The flooded tail of an underwater vehicle needs lift to balance its stern thrusters. The float goes in from the open front end.

Datum: x forward from the vehicle's stern end, z up from the hull's axis.

- Net lift at least 180 g in fresh water, at depths to 50 m.
- The cavity is elliptical. Half height × half width: 14.2 × 19.4 mm at x 11, 25.7 × 34.3 at x 31, 33.4 × 42.0 at x 50, 40.0 × 47.6 at x 75.
- A tether boss fills the bottom of the cavity up to z −23.5. A switch boss hangs from the top down to z 33.3.
- Cable loops take the space forward of about x 91.
- Two motor plugs, 15 mm across, enter from the sides through 15.6 mm ways centred at x 94.5, z 5.5.
- Yearly need: 120.

Closed-cell PVC foam of 80 kg/m³ gives the lift and bears more than the 0.5 MPa at 50 m.

The cavity is elliptical, but a round body with two flats fills most of it and can be turned from a billet. Its radius grows from 13.4 mm at x 11 to 42.3 mm at x 72, then stays constant to x 90. It only widens forward, so it slides in from the open end.

Left round, the front would be too tall: 42.3 mm radius against a half height of about 40. The upper flat at z 28.7 brings its corners inside the ellipse and clears the switch boss. The lower flat at z −23.4 sits on the tether boss with 0.1 mm for glue.

A groove 16 mm wide and 3.5 mm deep crosses the front face at z 5.5. Without it, the face at x 90 would block the plug ways, which reach back to x 86.7. About 224 cm³ remains, for 206 g of net lift.

The model, in FreeCAD:

```python
"""Tail float."""

import FreeCAD as App
import Part
from FreeCAD import Vector

SIDES = (-1, 1)
TAIL_SEAM = 141
TAIL_FLOAT, TAIL_FLOAT_Z = [(11, 13.4), (31, 25.2), (50, 34.8), (72, 42.3), (90, 42.3)], (-23.4, 28.7)  # x and radius; flats
PLUG_CHANNEL = (16, 3.5)  # across the tail float's face, where the stern motors' plugs come in
STERN_AT = (114, 111.5, 5.5)


def block(xs, ys, zs):
    (x0, x1), (y0, y1), (z0, z1) = sorted(xs), sorted(ys), sorted(zs)
    return Part.makeBox(x1 - x0, y1 - y0, z1 - z0, Vector(x0, y0, z0))


def spindle(line):
    """A body of revolution about the hull's axis."""
    points = [Vector(x, 0, -r) for x, r in line]
    points += [Vector(line[-1][0], 0, 0), Vector(line[0][0], 0, 0), points[0]]
    profile = Part.Face(Part.makePolygon(points))
    return profile.revolve(Vector(0, 0, 0), Vector(1, 0, 0), 360)


foam = spindle(TAIL_FLOAT)
foam = foam.common(block((0, TAIL_SEAM), (-60, 60), TAIL_FLOAT_Z))
foam = foam.cut(block((TAIL_FLOAT[-1][0] - PLUG_CHANNEL[1], TAIL_SEAM), (-60, 60), [STERN_AT[2] + s * PLUG_CHANNEL[0] / 2 for s in SIDES]))

result = foam
Part.show(result)
```
